This is one of the two long walls of an indoor foosball table, 40,000 a year, and it carries eight rods and a 300 N downward lean on its top edge. Measured from the middle of its lower edge, the rod bearings sit 202 mm up at ±62, ±186, ±310 and ±434 mm, each in a 20 mm hole that it enters by 7 mm from outside and 10.5 mm from inside; a 6 mm playfield, 1,020.6 mm long with its top 138 mm up, enters the inner face by 5.3 mm. End walls 18 mm thick butt against the inner face, centred at ±514 mm, with 8 mm dowels entering 11 mm at 70 and 180 mm up and 4.8 mm screws at 35 and 213 mm; M6 leg bolts pass at ±466 mm, 26 and 104 mm up, and brace screws at ±248 mm, 118 mm up. Edge bands 1 mm thick cover the top and both ends and bring the wall to 1,135 × 238 mm.

The two bearing halves take up 17.5 mm of wall, so 18 mm MDF is the stock size that keeps them apart. It also leaves 6 mm behind the dowel holes. The board is 1,133 × 237 mm. Over the 932 mm between legs, the 300 N lean gives only about 0.4 MPa.

The ends run 43.5 mm past the end walls. A board cut flush would leave just 5 mm between each dowel hole and its end.

The field's groove is 6.6 mm wide and 6 mm deep, with a 0.7 mm chamfer to lead the field in. It is 1,028 mm long, so its round ends are hidden behind the end walls while the field's square corners still fit.

The panel is routed from the inner face. All the through holes are drilled in the same set-up, which keeps the bearings of both walls in line. Bolts get 7 mm holes and screws 5.2 mm, for easy assembly at home. The faces carry a printed PVC foil.

The part in OpenSCAD (millimetres):

```openscad
// Side panel, lying on its outer face: y runs up from the middle of its lower edge, z points inward.

$fn = 96;

LENGTH = 1135;
PANEL_H = 238;
PANEL_T = 18;
BAND_T = 1;
BOARD_L = LENGTH - 2 * BAND_T;
BOARD_H = PANEL_H - BAND_T;
INNER_L = 1010;
END_X = (INNER_L + PANEL_T) / 2;  // middle of an end panel
FIELD_UP = 138;
FIELD_T = 6;
GROOVE_W = 6.6;
GROOVE_DEEP = 6;
GROOVE_LEAD = 0.7;
GROOVE_UP = FIELD_UP - FIELD_T + GROOVE_W / 2;
GROOVE_L = INNER_L + PANEL_T;  // in the sides it ends behind the end panels
BRACE_X = 248;
BRACE_SCREW_UP = 118;
END_SCREWS_UP = [35, 213];
LEG_BOLTS_UP = [26, 104];
DOWELS_UP = [70, 180];  // they line the grooves up and take the shear off the screws
LEG = 78;
LEG_X = (INNER_L - LEG) / 2;
ROD_PITCH = 124;
ROD_UP = 202;
LINE_UP = [
    ["Red", "Three man rod", 11], ["Red", "Two man rod", 19],
    ["Blue", "Three man rod", -58], ["Red", "Five man rod", 9],
    ["Blue", "Five man rod", -44], ["Red", "Three man rod", 18],
    ["Blue", "Two man rod", -15], ["Blue", "Three man rod", -15]
];  // team, rod, slid by
ROD_XS = [for (i = [0 : len(LINE_UP) - 1]) (i - (len(LINE_UP) - 1) / 2) * ROD_PITCH];
BEARING_HOLE = 20;
DOWEL_HOLE = 8.1;
DOWEL_IN_SIDE = 12;
BOLT_HOLE = 7;
PANEL_SCREW_HOLE = 5.2;
SIDE_BEARINGS = [for (x = ROD_XS) [x, ROD_UP]];
SIDE_BOLTS = [for (s = [-1, 1], y = LEG_BOLTS_UP) [s * LEG_X, y]];
SIDE_SCREWS = concat(
    [for (s = [-1, 1], y = END_SCREWS_UP) [s * END_X, y]],
    [for (s = [-1, 1]) [s * BRACE_X, BRACE_SCREW_UP]]
);
SIDE_DOWELS = [for (s = [-1, 1], y = DOWELS_UP) [s * END_X, y]];

eps = 0.01;

// Holes from the inner face down, right through unless a depth is given.
module holes(points, d, depth = PANEL_T + eps) {
    for (p = points)
        translate([p[0], p[1], PANEL_T - depth])
            cylinder(h = depth + eps, d = d);
}

// Stretches a round cutter along the groove.
module along_groove() {
    hull()
        for (s = [-1, 1])
            translate([s * (GROOVE_L - GROOVE_W) / 2, GROOVE_UP, 0])
                children();
}

module groove() {
    along_groove()
        translate([0, 0, PANEL_T - GROOVE_DEEP])
            cylinder(h = GROOVE_DEEP + eps, d = GROOVE_W);
    // lead-in chamfer
    along_groove()
        translate([0, 0, PANEL_T - GROOVE_LEAD])
            cylinder(h = GROOVE_LEAD + eps, r1 = GROOVE_W / 2, r2 = GROOVE_W / 2 + GROOVE_LEAD + eps);
}

module side_panel() {
    difference() {
        translate([-BOARD_L / 2, 0, 0])
            cube([BOARD_L, BOARD_H, PANEL_T]);
        groove();
        holes(SIDE_DOWELS, DOWEL_HOLE, DOWEL_IN_SIDE);
        holes(SIDE_BEARINGS, BEARING_HOLE);
        holes(SIDE_BOLTS, BOLT_HOLE);
        holes(SIDE_SCREWS, PANEL_SCREW_HOLE);
    }
}

side_panel();
```
